- The soft counterface on which a hot ribbon seals plastic bags, up to 350 mm wide, in a vacuum packaging machine.
- It sits in the groove of an aluminium bar. Datum: the groove's floor. The groove is 7 mm deep and 16 mm wide at its mouth; its lowest 4 mm are undercut to 17 mm.
- The bar is 392 mm long. A 4 mm plate at each end, level with the groove's floor, brings the support to 400 mm.
- The heater's face waits up to 18.7 mm above the datum and can come down 10 mm. It must meet the strip with at least 2 mm of stroke in hand.
- The heater presses with 1.05 kN through a ribbon 10 mm wide.
- The ribbon reaches about 200 °C (estimate, to be tested) in pulses of up to 8 s, with film between.
- Staff replace worn strips by hand, without tools.
- 2400 a year, plus spares.

Silicone is soft enough to even out folds in the film and withstands short pulses at about 200 °C. The section is the same from end to end, so it is extruded and cut to 400 mm. That covers a 350 mm bag with 25 mm to spare on each side.

The strip is 11 mm high: 7 mm in the groove and 4 mm above it. The heater meets it after 18.7 − 11 = 7.7 mm at most, with 2.3 mm or more of its stroke left.

The foot is 17.4 mm wide and 4 mm high, the body above it 16.4 mm wide. Both are 0.4 mm wider than the groove, so the strip grips without glue. The foot also reaches 0.5 mm behind each lip of the groove, so a bag that sticks does not pull it out. A hand can still press it in or peel it off.

The pressure under the ribbon is 1050/(10 × 400) = 0.26 N/mm².

The model, in build123d:

```python
"""Pressure strip."""

from build123d import *

BAR_L = 400
STRIP_W, STRIP_H = 16, 11
STRIP_FOOT, STRIP_SQUEEZE = (17, 4), 0.4  # the strip is that much wider than its groove


def profile(points, plane=Plane.XY):
    """A closed outline; a third number rounds that corner."""
    with BuildSketch(plane) as outline:
        flat = [p[:2] for p in points]
        clockwise = sum((b[0] - a[0]) * (b[1] + a[1]) for a, b in zip(flat, flat[1:] + flat[:1])) > 0
        Polygon(*(flat[::-1] if clockwise else flat), align=None)
        for x, y, radius in (p for p in points if len(p) == 3):
            fillet(outline.vertices().sort_by_distance((x, y, 0))[0], radius)
    return outline.sketch


def symmetric(half):
    """Half an outline, continued by its mirror image."""
    return half + [(-p[0], *p[1:]) for p in half[::-1]]


foot, body = (STRIP_FOOT[0] + STRIP_SQUEEZE) / 2, (STRIP_W + STRIP_SQUEEZE) / 2
half = [(foot, 0), (foot, STRIP_FOOT[1]), (body, STRIP_FOOT[1]), (body, STRIP_H, 1)]
with BuildPart() as part:
    extrude(profile(symmetric(half), Plane.YZ), BAR_L / 2, both=True)

result = part.part
```
